This block is the lower end of a vertical screw lift in a sheet-steel tower. It carries the motor and the feet of two guide rods. Datum: the screw's axis, and the block's top face; x points to the front.

- Motor below: NEMA 17, 0.5 kg, 0.1 N m; 22 mm pilot, four M3 threads on a 31 mm square, 5 mm deep.
- A coupling, 19 mm across, turns 2 mm above the top face.
- Rods: 10 mm, at y = ±28, seated 4 mm below the top face, with M5 threads in their ends.
- The rods push sideways with about 13 N together.
- Tower: front wall's inner face at x = 13, with M4 screw holes at y = ±36, height -5, and a window 50 mm wide between them; side walls 91 mm apart.
- A sheet partition is screwed to the plane x = -27 with M3 screws at y = ±32, height -5. From there it runs forward to x = -17, 1 mm above the top face.
- 200 a year.

Rods and motor must stand true to one another, so the motor's bore and both rod sockets are milled in one set-up from 10 mm aluminium. The forces are small; the thickness is set by what must fit into it.

The rods drop into 10 mm sockets, 4 mm deep, and M5 screws pull them down through 5.5 mm holes. That leaves 6 mm of metal under each rod. The motor's screws sit in 3.2 mm counterbores, so that the partition passes over the rear two, with 6.8 mm under their heads.

The edges take the side threads: two M4 in front, where the tower's wall bears, and two M3 behind for the partition. At 88 mm the block slides between the side walls with 1.5 mm each side. A tongue, 42 mm wide, runs forward through the window. Corners have a 3.5 mm radius for an ordinary cutter, and the block is black anodised.

The model, in CadQuery:

```python
"""Motor block; x and y from the screw's axis, z from the bench under the machine, so that the block's top face lies at z = 159."""

import cadquery as cq

THICK = 2
PITCH = {3: 0.5, 4: 0.7, 5: 0.8, 6: 1, 8: 1.25, 10: 1.5}  # ISO 261 coarse
CLEAR = {3: 3.4, 4: 4.5, 5: 5.5, 6: 6.6, 8: 8.2, 10: 10.2}
LEAD_IN = 0.5
MOTOR_HOLES = 31
MOTOR_PILOT = 22
TOWER_FRONT = 15
TOWER_WALL = TOWER_FRONT - THICK
COLUMN_REAR = 21.5
MOTOR_BLOCK_Z = 149
MOTOR_BLOCK_T = 10
MOTOR_BLOCK_REAR = -27
BLOCK_W = 88
TONGUE_W = 42
BLOCK_CORNER = 3.5
BLOCK_THREAD = 8
MOTOR_BLOCK_MID = MOTOR_BLOCK_Z + MOTOR_BLOCK_T / 2
MOTOR_BLOCK_SCREWS = [(-36, 0), (36, 0)]
PARTITION_THREAD = 6.5
PARTITION_LOW_SCREWS = [(-32, 0), (32, 0)]
COUNTERBORE_D, COUNTERBORE = 6.5, 3.2
ROD_D = 10
ROD_Y = 28
ROD_SOCKET = 4


def tapped(body, plane, places, m, depth):
    """Blind threads, with the tap drill three pitches deeper."""
    return (
        body.copyWorkplane(cq.Workplane(plane))
        .pushPoints(places)
        .cboreHole(m - PITCH[m], m, depth, depth + 3 * PITCH[m])
    )


def mirrored(half):
    """A closed outline from its half at -y, given from the rear to the front."""
    return [*half, *[(x, -y) for x, y in reversed(half)]]


def block_outline(rear, tip):
    """Fills the housing, with a tongue through its front wall."""
    return mirrored([(rear, -BLOCK_W / 2), (TOWER_WALL, -BLOCK_W / 2), (TOWER_WALL, -TONGUE_W / 2), (tip, -TONGUE_W / 2)])


mount = (
    cq.Workplane("XY", origin=(0, 0, MOTOR_BLOCK_Z))
    .polyline(block_outline(MOTOR_BLOCK_REAR, COLUMN_REAR))
    .close()
    .extrude(MOTOR_BLOCK_T)
    .edges("|Z")
    .fillet(BLOCK_CORNER)
)

# rod sockets
mount = (
    mount.faces(">Z")
    .workplane(origin=(0, 0, 0))
    .pushPoints([(0, -ROD_Y), (0, ROD_Y)])
    .cboreHole(CLEAR[5], ROD_D, ROD_SOCKET)
    .faces(">Z")
    .edges(cq.selectors.RadiusNthSelector(-1))
    .chamfer(LEAD_IN)
)

# motor pilot, with its lead-in underneath
mount = (
    mount.faces(">Z")
    .workplane(origin=(0, 0, 0))
    .hole(MOTOR_PILOT)
    .faces("<Z")
    .edges(cq.selectors.RadiusNthSelector(-1))
    .chamfer(LEAD_IN)
)

# motor screws
mount = (
    mount.faces(">Z")
    .workplane(origin=(0, 0, 0))
    .rarray(MOTOR_HOLES, MOTOR_HOLES, 2, 2)
    .cboreHole(CLEAR[3], COUNTERBORE_D, COUNTERBORE)
)

# threads in the front, with lead-ins, and in the rear
front = cq.Plane(origin=(TOWER_WALL, 0, MOTOR_BLOCK_MID), xDir=(0, 1, 0), normal=(1, 0, 0))
rear = cq.Plane(origin=(MOTOR_BLOCK_REAR, 0, MOTOR_BLOCK_MID), xDir=(0, 1, 0), normal=(-1, 0, 0))
mount = (
    tapped(mount, front, MOTOR_BLOCK_SCREWS, 4, BLOCK_THREAD)
    .edges("%CIRCLE")
    .edges(
        cq.selectors.BoxSelector(
            (TOWER_WALL - 0.1, -37, MOTOR_BLOCK_MID - 1),
            (TOWER_WALL + 0.1, 37, MOTOR_BLOCK_MID + 1),
        )
    )
    .chamfer(LEAD_IN)
)
mount = tapped(mount, rear, PARTITION_LOW_SCREWS, 3, PARTITION_THREAD)

result = mount
```
